Needed: the standing ring of a ball bearing that swivels in its housing. Positions count from the plane of the ball centres; "behind" is towards the wall.

1. Nine 9.525 mm balls run on a 46 mm circle. The total radial clearance of 0.03 mm is shared equally with the inner ring.
2. The housing seat is a 62 mm sphere on the same centre, from 9 mm behind to 7.7 mm ahead; fit 0.005 to 0.015 mm tight. Two loading slots open its front half and pass a ring up to 20 mm wide.
3. Grease arrives in a seat groove, 2.5 mm wide and 4.8 mm behind, and must get through at up to 5° of tilt.
4. On each side a steel seal cup, 54.8 mm across, enters and is then rolled out to 56.4 mm, between 6.6 and 7.9 mm.
5. A 54.4 mm flinger turns just outside each seal.
6. Load: 11.2 kN radial, 2.24 kN thrust either way.
7. 50,000 a year.

With 11.2 kN on nine balls, the worst one presses with about 5 × 11.2 / 9 = 6.2 kN, which calls for through-hardened bearing steel. The ring is forged in 100Cr6, turned, drilled while soft, hardened and ground, and its track is honed.

The track's radius is 4.95 mm, 0.52 of the ball, and its floor is 55.54 mm across. Shoulders at 52.2 mm stand 1.7 mm above the floor and carry thrust both ways. The outside is a 62.01 mm sphere, 18 mm wide.

A 55 mm counterbore admits each seal, and the 56.4 mm groove behind it gives the rolled rim a 0.7 mm hook. A shallow channel round the sphere, 4.8 mm behind centre, crosses the seat's groove at any tilt. One 1.5 mm hole leads inward from it and misses the track by 0.3 mm. There is none in front, where it could lie open in a loading slot.

The part in OpenSCAD (millimetres):

```openscad
// Outer ring.

$fn = 96;
RING_FN = 180;  // facets of the large radii

SEAT_D = 62;  // ISO 3228 spherical seat
GREASE_Z = 4.8;  // grease groove and feed hole, off the ball track
OUTER_CHAMFER = 0.2;
// graded to its seat, 0.005 to 0.015 tight; that friction holds the angle
SPHERE_D = SEAT_D + 0.01;
OUTER_W = 18;
COUNTERBORE_D = 55;
SHOULDER_D = 52.2;
SEAL_Z = 6.6;
SEAL_GROOVE_D = 56.4;
SEAL_GROOVE_W = 1.3;
// the channel round the ring crosses the seat's groove at any tilt
GREASE_HOLE = 1.5;
CHANNEL_D = 60;
CHANNEL_R = 1;
BALL_D = 9.525;
PITCH_D = 46;
CLEARANCE = 0.03;
RACE_R = 0.52 * BALL_D;
RACE_SHIFT = RACE_R - BALL_D / 2 - CLEARANCE / 4;
OUTER_RACE = PITCH_D / 2 - RACE_SHIFT;
eps = 0.01;

// Cutters for the two corners of the upper end face
module end_chamfers() {
    r = COUNTERBORE_D / 2;
    top = OUTER_W / 2;
    c = OUTER_CHAMFER;
    polygon([[r - eps, top - c - eps], [r + c + eps, top + eps], [r - eps, top + eps]]);

    // The outer corner lies between the end face and the sphere
    R = SPHERE_D / 2;
    corner = asin(top / R);
    a = corner - c / R * 180 / PI;
    p = [R * cos(corner) - c, top];
    q = [R * cos(a), R * sin(a)];
    polygon([2 * p - q, 2 * q - p, [q[0] + c, top + c]]);
}

module section() {
    difference() {
        intersection() {
            circle(d = SPHERE_D, $fn = RING_FN);
            translate([SHOULDER_D / 2, -OUTER_W / 2])
                square([SPHERE_D, OUTER_W]);
        }
        for (m = [0, 1])
            mirror([0, m]) {
                translate([0, SEAL_Z + OUTER_W / 2])
                    square([COUNTERBORE_D, OUTER_W], center = true);
                end_chamfers();
                translate([0, SEAL_Z + SEAL_GROOVE_W / 2])
                    square([SEAL_GROOVE_D, SEAL_GROOVE_W], center = true);
            }
        translate([OUTER_RACE, 0])
            circle(RACE_R);
        translate([CHANNEL_D / 2 + CHANNEL_R, -GREASE_Z])
            circle(CHANNEL_R, $fn = 48);
    }
}

difference() {
    rotate_extrude($fn = RING_FN)
        section();
    // One feed hole, at the back: one at the front could lie open in a loading slot
    translate([SPHERE_D / 2, 0, -GREASE_Z])
        rotate([0, 90, 0])
            cylinder(d = GREASE_HOLE, h = OUTER_W, center = true);
}
```
